We need a beam that crosses the hull floor of a tracked robot on each side of the battery, 120 a year. Measure from the hull's centre: x along, y across, z from the floor's top face.

The beam joins the doublers inside the side walls at y ±196 and stands on the floor. A bracket carrying a gear reducer butts against its outer face at y 86 and can push on it vertically with 4.2 kN when the reducer's torque limiter slips. Two battery straps are screwed down to it with M6 at y ±72, on x 100, from above; only the top can be reached. The strap seats lie 51.5 mm above the floor.

Along x there is room between the battery at 88 and the reducer's case at 112. The hull is painted after joining, and may see some damp.

A closed section suits this beam: it is stiff in a 24 mm gap and gives the straps a flat top. I take S235 box section, 20 x 50 mm with 2 mm walls, sawn to 392 mm and welded in. It stands from x 90 to 110, 2 mm clear of both neighbours.

As a beam resting on its ends alone, with 4.2 kN at y 86, it sees at most 4,200 x 110 x 282 / 392 = 332 N m. At the nearby strap hole that comes to about 140 MPa, against a yield of 235. The floor weld takes part of the load as well.

The strap holes are 9 mm, through the top wall only, for M6 blind rivet nuts, whose 1.5 mm heads bring the seats to 51.5 mm. A 2 mm wall is too thin for a good M6 thread, and nobody can hold a nut inside the box.

The model, in OpenSCAD:

```openscad
// Cross member. The origin is the middle of the beam: x 100 from the hull's centre, 25 above the floor.

$fn = 96;

wall_y = 205;
side_t = 3;
inside_y = wall_y - side_t;
cross_w = 20;
cross_h = 50;
cross_wall = 2;
doubler_t = 6;
doubler_y = inside_y - doubler_t;
strap_y = 72;
rivet_nut_hole = 9;
eps = 0.01;

module rounded_rectangle(w, h, r) {
    offset(r = r)
        square([w - 2 * r, h - 2 * r], center = true);
}

difference() {
    rotate([90, 0, 0])
        linear_extrude(height = 2 * doubler_y, center = true)
            difference() {
                rounded_rectangle(cross_w, cross_h, 2 * cross_wall);
                rounded_rectangle(cross_w - 2 * cross_wall, cross_h - 2 * cross_wall, cross_wall);
            }

    for (y = [-strap_y, strap_y])
        translate([0, y, cross_h / 2 - 2 * cross_wall])
            cylinder(h = 2 * cross_wall + eps, d = rivet_nut_hole);
}
```
